Sealant drips and stray fingers must stay off the guide rails on a gantry beam. We need a cover for its top edge and one for its bottom edge, 240 a year, preferably identical.

Work from the beam's front face at mid-height and mid-length. The beam's top is at 74 mm and reaches 32 mm to the rear. It has M4 threads 5 mm behind the front face, at ±280 and ±420 mm along the beam. Its underside mirrors this. End plates stand 1,006 mm apart, and their front edges are 60 mm forward.

A carriage runs along the front. Its plate reaches 70 mm up and 40 mm forward. Two arms continue forward from it, between 41 and 53 mm above and below the middle. Someone may lean on the cover with 50 N. A light lamp hangs from the lower one, on the ±280 mm screws.

An angle in 1.5 mm DC01 covers the rails with a single bend. It is laser-cut, bent and powder coated.

The flat lies on the beam's full 32 mm and reaches 60 mm forward, level with the end plates. That leaves 4 mm above the carriage plate. The lip then drops to 57 mm from the beam's middle, 4 mm clear of the arms. The length is 1,005 mm, so each end has 0.5 mm of room for paint and fitting.

The lip also stiffens the free edge. If 50 N were carried by only 100 mm of the flat, it would sag by 50 × 60³ / (3 × 210,000 × 28) = 0.6 mm, well inside the 4 mm.

The four 4.5 mm holes are symmetrical about the middle. Turned over, the same piece therefore fits the underside, where two of them also take the lamp's screws.

The model, in build123d:

```python
"""Beam cover."""

from typing import NamedTuple
from build123d import *

DOWN = (0, 0, -1)
CUT = Mode.SUBTRACT


class Screws(NamedTuple):
    """One fastening: like screws, the way that their shanks point, and where their heads bear."""

    kind: str
    d: int
    length: int
    way: tuple
    seats: list


def grid(xs, ys, zs):
    """All points of these coordinates; each is one number or several."""
    xs, ys, zs = ([v] if isinstance(v, (int, float)) else v for v in (xs, ys, zs))
    return [(x, y, z) for x in xs for y in ys for z in zs]


def pair(middle, apart):
    return middle - apart / 2, middle + apart / 2


BUTTON = "Button screw"
CLEARANCE = {3: 3.4, 4: 4.5, 5: 5.5, 6: 6.6, 8: 9, 10: 11}
COUNTERBORE = {3: 6.5, 4: 8, 5: 10, 6: 11, 8: 15}
SKIN = 1.5
BEAM_L = 1006
BEAM_H = 148
BEAM_DEEP = 32
WEB = 10
UPRIGHT_FRONT = -60
LIP_Z = 57
LAMP_L = 540
COVER_SCREWS = Screws(BUTTON, 4, 8, DOWN, grid(pair(0, 840), WEB / 2, BEAM_H / 2 + SKIN))
COVER_MID_SCREWS = COVER_SCREWS._replace(seats=grid(pair(0, LAMP_L + 20), WEB / 2, BEAM_H / 2 + SKIN))


def boss(points, way, d, length, mode=Mode.ADD):
    """A cylinder from each point, that way."""
    with Locations(*[Plane(p, z_dir=way) for p in (points if isinstance(points, list) else [points])]):
        Cylinder(d / 2, length, align=(Align.CENTER, Align.CENTER, Align.MIN), mode=mode)


def bore(points, way, d, depth):
    boss(points, way, d, depth, CUT)


def along(points, way, distance):
    return [tuple(Vector(p) + Vector(way) * distance) for p in points]


def clear(*fastenings, sink=0):
    """Clearance holes for these screws, and counterbores as far as sink behind their seats."""
    for f in fastenings:
        bore(f.seats, f.way, CLEARANCE[f.d], f.length)
        if sink:
            bore(along(f.seats, f.way, -sink), f.way, COUNTERBORE[f.d], sink)


def strip(path, t, plane, radius=None):
    """The section of a bent sheet: one face follows the path, and the metal lies to its left. The inner radius is the thickness, unless given."""
    path, radius = [Vector(p) for p in path], radius or t
    runs = [(b - a).normalized() for a, b in zip(path, path[1:])]
    lefts = [Vector(-r.Y, r.X) for r in runs]
    other = [p + (m + n) * (t / (1 + m.dot(n))) for p, m, n in zip(path, [lefts[0], *lefts], [*lefts, lefts[-1]])]
    with BuildSketch(plane, mode=Mode.PRIVATE) as sketch:
        Polygon(*path, *other[::-1], align=None)
        for k in range(1, len(path) - 1):
            inner, outer = (other[k], path[k]) if runs[k - 1].cross(runs[k]).Z > 0 else (path[k], other[k])
            fillet(sketch.vertices().sort_by_distance(inner)[0], radius)
            fillet(sketch.vertices().sort_by_distance(outer)[0], radius + t)
    return sketch.sketch


top = BEAM_H / 2 + SKIN
with BuildPart() as cover:
    extrude(strip([(BEAM_DEEP, top), (UPRIGHT_FRONT, top), (UPRIGHT_FRONT, LIP_Z)], SKIN, Plane.YZ), amount=BEAM_L / 2 - 0.5, both=True)
    clear(COVER_SCREWS, COVER_MID_SCREWS)

result = cover.part
```
